- One of two equal side walls of a closed chain case. The case is a hinged link between two shafts.
- Datum: the driving shaft, with x toward the driven shaft at 287 mm. The slack strand is on the minus y side.
- At each shaft is a pressed flange bearing. Its cup is 71 mm across at the root, and it has three 3/8 in carriage bolts on a 90.5 mm circle.
- The walls are 57.15 mm apart. A 2.66 mm steel band between them encloses the chain, 75 mm from the shafts' line and round both ends, but for an 11 mm gap at the case's lowest point. The gap lets out the grain that comes in by the roller's slots.
- The chain reaches 64 mm from each shaft.
- A 32 mm tension roller on a 3/8 in bolt must adjust from y -57 to -5 mm at mid-length.
- Chain pull presses the shafts together with 2.2 kN, shared by two walls.
- Dusty grain.
- 800 a year.

Each wall takes 1.1 kN of thrust. Beside a bearing hole 88 mm of width remains, so in 5 mm plate the stress there is under 3 MPa. At the roller's slot 98 mm remains, but its centroid lies 19 mm off the thrust's line, and the bending brings the stress at the lower edge to about 4 MPa. Both are far below the 235 MPa yield of S235. The thickness serves the bearing seats, the weld and stiffness against side loads.

The outline is a slot shape 160 mm wide. Its edge stands 2.3 mm outside the band, a ledge for the fillet weld. The bearing holes are 71.5 mm and still take the 71 mm cups when painted.

Two square holes at y 24 mm, 72 mm from either shaft, take bolts with spacers that hold the walls apart inside the chain's loop. A 10.3 mm wide slot gives the roller its 52 mm of travel and keeps its carriage bolt from turning.

The plate is S235, laser cut and powder coated. Both walls are cut alike, and the band is welded to the outer one before coating.

The part in CadQuery (millimetres):

```python
"""Lower arm."""

import cadquery as cq

PLATE = 5
PLAY = 0.8  # round a bolt
UNC = {"5/16": (7.94, 18, 12.7, 7.2, 18, 4.2), "3/8": (9.53, 16, 14.3, 8.8, 21, 4.8), "1/2": (12.7, 13, 19, 11.4, 27, 6.4),
       "5/8": (15.88, 11, 23.8, 13.9, 33, 8), "3/4": (19.05, 10, 28.6, 16.3, 40, 9.5)}
ROUND_FLANGE_BOLTS = 90.5
BULGE_ROOT = 71
BULGE_HOLE = BULGE_ROOT + 0.5  # takes its cup when painted
LOWER_L = 287
CASE_R = 80
TENSIONER_SLOT = (-57, -5)
SPACER_X = 72
SPACER_Y = 24


def bearing_holes(x, start, d=BULGE_HOLE):
    """For a pressed flange bearing, as a cutter with its first bolt at the start angle."""
    return (
        cq.Workplane("XY", origin=(x, 0, 0))
        .circle(d / 2)
        .extrude(PLATE)
        .polarArray(ROUND_FLANGE_BOLTS / 2, start, 360, 3)
        .rect(UNC["3/8"][0] + PLAY, UNC["3/8"][0] + PLAY)
        .extrude(PLATE)
    )


def spacer_places(length):
    return [(x, SPACER_Y) for x in (SPACER_X, length - SPACER_X)]


length = LOWER_L

low, high = TENSIONER_SLOT
arm = (
    cq.Workplane("XY")
    .center(length / 2, 0)
    .slot2D(length + 2 * CASE_R, 2 * CASE_R)
    .extrude(PLATE)
    .cut(bearing_holes(0, 180))
    .cut(bearing_holes(length, 0))
)
spacer_holes = (
    cq.Workplane("XY")
    .pushPoints(spacer_places(length))
    .rect(UNC["3/8"][0] + PLAY, UNC["3/8"][0] + PLAY)
    .extrude(PLATE)
)
tensioner_slot = (
    cq.Workplane("XY")
    .center(length / 2, (low + high) / 2)
    .rect(UNC["3/8"][0] + PLAY, UNC["3/8"][0] + high - low)
    .extrude(PLATE)
)

result = arm.cut(spacer_holes).cut(tensioner_slot)
```
